- Shuts the last joint of a busway run until another section is added; then it comes off.
- Datum: the joint bolt's axis, on the duct's centreline.
- Two tie plates flank the joint, inner faces 119.65 mm apart. Each has 6.6 mm holes for M6 screws at 105 and 145 mm from the bolt, 18 mm above and below the centreline. Their outward flanges end at 158 mm.
- Filler bars, 80 mm high, reach 160 mm from the bolt. Moulded barriers reach 85 mm.
- Covers above and below are 162.8 mm wide inside and lie 60 mm from the centreline. Each needs a hold for a 4.2 mm tapping screw on both sides, at 135 mm from the bolt and 50 mm from the centreline. They end at 162 mm.
- No load but the covers; keeps fingers out.
- Needed: 1,000 a year.

The closer has to offer the joint what a housing would: webs to screw to and walls for the covers. One blank of 1.5 mm DC01 does it, laser-cut, folded and painted.

The end wall's outer face is at 162 mm, flush with the covers, and its inner face clears the filler bars by 0.5 mm.

Two tabs, 72 mm high, fold back from the wall and lie against the tie plates' inner faces. They carry clinch nuts for the M6 screws and end at 95 mm, 10 mm short of the nearest screw and as far from the barriers.

Above and below, a leg folds back 50 mm. Ears at its sides turn toward the centreline, 162 mm apart over their faces, so the covers slip on with 0.4 mm a side. Pilot holes of 3.3 mm in the ears take the tapping screws.

CAD program (CadQuery, mm):

```python
"""End closer. The end wall, with two tabs for the tie plates, and above and below a leg whose ears take the covers' screws."""

import cadquery as cq

THIN = 1.5  # housing sheet; mild steel is folded to an inside radius of one thickness
CLINCH_M6 = 8.7
PILOT_42 = 3.3
BAR_T = 6.35
BAR_H = 80
BAR_PITCH = 20
WAYS = [(k - 1.5) * BAR_PITCH for k in range(4)]  # the fourth way, for a neutral, stays empty
WRAP = 1  # glass and polyester tape, class B
LINER = 1.5  # glass-polyester between a bar's edge and the steel, class B
SPLICE_T = 3  # two copper plates a phase: 480 mm2, and 240 beside the hole
BARRIER_T = BAR_PITCH - BAR_T - 2 * SPLICE_T
BLOCK_T = 16
TIE_SCREW_YS, WEB_SCREW_Z = (105, 145), 18
DUCT_W, DUCT_H = 162, 120
PLATE_Z = BAR_H / 2 + WRAP + LINER  # inner face of top and bottom plate
WEB_X = WAYS[-1] + BAR_PITCH / 2 + BARRIER_T / 2 + BLOCK_T  # outer face of the side channels
HOUSING_SETBACK = 90
CAP_SCREW_Y = 135
CAP_SCREW_Z = 50  # in the middle of the rails' walls
CLOSER_END = 162
CLOSER_W, CLOSER_LEG, CLOSER_EAR = 154, 50, 44
TAB_H = 72
SIDES = (-1, 1)


def folded(outside, inside, bends):
    """A bent sheet: the block it encloses is taken from the outer block, both rounded at the bends."""
    return outside.edges(bends).fillet(2 * THIN).cut(inside.edges(bends).fillet(THIN))


def drill(spots, diameter):
    """Cutters along x, through both sides of the closer."""
    return cq.Workplane("YZ").pushPoints(spots).circle(diameter / 2).extrude(DUCT_W, both=True)


TIE_SCREWS = [(y, s * WEB_SCREW_Z) for y in TIE_SCREW_YS for s in SIDES]
CLOSER_ROOT, CLOSER_TAB_END = WEB_X - 3 * THIN, HOUSING_SETBACK + 5

# End wall with its upper and lower leg
leg_start = cq.Workplane("XY", origin=(0, CLOSER_END - CLOSER_LEG, 0))
closer = folded(
    leg_start.box(CLOSER_W, CLOSER_LEG, DUCT_H, centered=(True, False, True)),
    leg_start.box(CLOSER_W, CLOSER_LEG, DUCT_H - 2 * THIN, centered=(True, False, True)).translate((0, -THIN, 0)),
    "|X and >Y",
)

# Room for the tabs beside the end wall
for s in SIDES:
    closer = closer.cut(
        cq.Workplane("XY", origin=(s * (CLOSER_ROOT + DUCT_W / 2), CLOSER_END - THIN / 2, 0))
        .box(DUCT_W, 2 * THIN, TAB_H + 2 * THIN)
    )

# Tabs for the tie plates
tab_block = cq.Workplane("XY", origin=(CLOSER_ROOT, CLOSER_TAB_END, 0)).box(
    WEB_X - CLOSER_ROOT, CLOSER_END - CLOSER_TAB_END, TAB_H, centered=(False, False, True)
)
tab = folded(tab_block, tab_block.translate((-THIN, -THIN, 0)), "|Z and >X and >Y")
closer = closer.union(tab).union(tab.mirror("YZ"))

# Ears on the legs
ear_start = cq.Workplane("XY", origin=(0, CLOSER_END - CLOSER_LEG, PLATE_Z))
ear_h = DUCT_H / 2 - PLATE_Z
ears = folded(
    ear_start.box(DUCT_W, CLOSER_EAR, ear_h, centered=(True, False, False)),
    ear_start.box(DUCT_W - 2 * THIN, CLOSER_EAR, ear_h, centered=(True, False, False)).translate((0, 0, -THIN)),
    "|Y and >Z",
)
closer = closer.union(ears).union(ears.mirror("XY"))

# Screw holes
closer = closer.cut(drill(TIE_SCREWS, CLINCH_M6))
closer = closer.cut(drill([(CAP_SCREW_Y, s * CAP_SCREW_Z) for s in SIDES], PILOT_42))

result = closer
```
